Under a delivery robot's deck a watertight tub holds the battery between the steered wheels. Design its long side wall, the same part left and right.

Datum: the robot's centre line and the deck's underside.
- The wall hangs from the deck on M5 screws, put in from below. A bed of silicone seals the joint.
- Each tyre sweeps a circle that comes within 92 mm of the centre line. Its top stays at least 27 mm below the deck, even at full bump.
- The battery is 118 mm wide, 400 long and 160 high with its socket. It enters from below, on a removable bottom plate.
- That plate is held by M5 screws from below, with a foam gasket between. Nobody can reach a nut inside.
- End plates, 620 mm apart over their outer faces, are welded in.
- Nothing may hang lower than 210 mm.
- Load: battery and plate, 9 kg, in 4 g jolts; half on each wall, about 180 N. The wall also stiffens the deck.
- Splash, stones and salt.
- 400 a year.

The wall needs a flange outward at the top for the deck and a lip inward at the bottom for the plate, which makes a Z. I laser cut it from 1.5 mm 5052, which bends and welds well, and powder coat the tub after welding.

Its outer face stands 83 mm from the centre line, 9 mm clear of the tyres. It is 200 mm deep and 620 long. As a deep upright web under the deck it adds much stiffness for little metal.

The top flange reaches out to 110 mm and has ten 5.5 mm holes at 94.5 mm. That distance leaves room for an 18 mm washer that ends 1 mm short of the bend, so the thin flange is pressed flat.

The bottom lip reaches in to 60.5 mm, which lets the 118 mm battery pass with 1.5 mm a side. Seven holes of 6.4 mm in it take M5 clinch nuts, 98 mm apart, so the plate's screws need no hand inside and squeeze the gasket evenly.

The model, in CadQuery:

```python
"""Tub wall, drawn in place on the robot's left: x = 0 is the centre line, z = 0 the floor, and the deck's underside lies at z = 298."""

import cadquery as cq

DECK_Z = 298
TUB_X, TUB_Y, TUB_Z, TUB_T, TUB_LIPS, TUB_SCREW_X, BELLY_SCREW_X = 83, 310, 98, 1.5, (60.5, 110), 94.5, 68.5
TUB_SCREW_Y, BELLY_SCREW_Y = (-298, -276, -254, -152, -50, 50, 152, 254, 276, 298), range(-294, 295, 98)


def grid(xs, ys):
    return [(x, y) for y in ys for x in xs]


CLEAR = {3: 3.4, 4: 4.5, 5: 5.5, 6: 6.6}
CLINCH = {3: 4.2, 4: 5.4, 5: 6.4}

# Sheet of thickness TUB_T, bent to an inner radius TUB_T, along y.
wall = (
    cq.Workplane("XZ")
    .moveTo(TUB_LIPS[1], DECK_Z)
    .lineTo(TUB_X + TUB_T, DECK_Z)
    .tangentArcPoint((-2 * TUB_T, -2 * TUB_T))
    .lineTo(TUB_X - TUB_T, TUB_Z + 2 * TUB_T)
    .tangentArcPoint((-TUB_T, -TUB_T))
    .lineTo(TUB_LIPS[0], TUB_Z + TUB_T)
    .lineTo(TUB_LIPS[0], TUB_Z)
    .lineTo(TUB_X - 2 * TUB_T, TUB_Z)
    .tangentArcPoint((2 * TUB_T, 2 * TUB_T))
    .lineTo(TUB_X, DECK_Z - 2 * TUB_T)
    .tangentArcPoint((TUB_T, TUB_T))
    .lineTo(TUB_LIPS[1], DECK_Z - TUB_T)
    .close()
    .extrude(TUB_Y, both=True)
)

deck_holes = (
    cq.Workplane("XY")
    .workplane(offset=DECK_Z)
    .pushPoints(grid([TUB_SCREW_X], TUB_SCREW_Y))
    .circle(CLEAR[5] / 2)
    .extrude(-TUB_T)
)
belly_holes = (
    cq.Workplane("XY")
    .workplane(offset=TUB_Z)
    .pushPoints(grid([BELLY_SCREW_X], BELLY_SCREW_Y))
    .circle(CLINCH[5] / 2)
    .extrude(TUB_T)
)

result = wall.cut(deck_holes).cut(belly_holes)
```
